A hand-turned M14 x 2 screw raises and lowers the slider of a guardrail post, and this nut passes the force on. The slider is a square tube, 28.6 mm outside with 3.2 mm walls, with a 21 mm hole through two opposite walls; it hangs on the nut by these holes. It moves in a square bore of 30.9 mm, where the nut should also keep it from twisting. The pull is 2.7 kN, and the screw may not stand quite square to the holes. At the end of the stroke a 20 mm head on the screw must come up against the nut; between head and thread is a plain neck, 12.7 mm in diameter and 2 mm long. Greased, but damp; 4,000 a year.

The round holes suggest a barrel: it swivels in them until its thread lines up with the screw, and the screw then keeps it from sliding out. A diameter of 20.6 mm, from 13/16 inch S355 bar, turns freely in the 21 mm holes. It presses on the walls with 2,700 / (2 × 3.175 × 20.6) = 21 MPa.

Its length of 30 mm puts both ends just outside the slider and 0.46 mm short of the bore's walls, so they limit the twist.

The cross hole is tapped M14 x 2. The neck is too thick to enter that thread, so both mouths are countersunk to 17 mm; the head can then reach the barrel. The ends are chamfered by 0.5 mm to run smoothly. The barrel is turned, cross drilled in a jig and thinly zinc plated.

CAD program (CadQuery, mm):

```python
"""Drive nut. A barrel along y, tapped across; origin: its middle."""

import cadquery as cq

INCH = 25.4
EDGE = 0.5                  # chamfer round both ends
THREAD = 14
NUT_D = 13 / 16 * INCH      # drive nut, a barrel that swivels into line with the screw
NUT_L = 30                  # its ends run in the post's bore and keep the slider from twisting
NUT_MOUTH = 17              # countersink that clears the screw's neck

nut = (
    cq.Workplane("XZ")
    .circle(NUT_D / 2)
    .extrude(NUT_L / 2, both=True)
    .edges("%CIRCLE")
    .chamfer(EDGE)
)
for plane, z in (("XY", NUT_D / 2), ("YX", -NUT_D / 2)):
    nut = nut.copyWorkplane(cq.Workplane(plane, origin=(0, 0, z))).cskHole(
        THREAD, NUT_MOUTH, 90
    )

result = nut
```
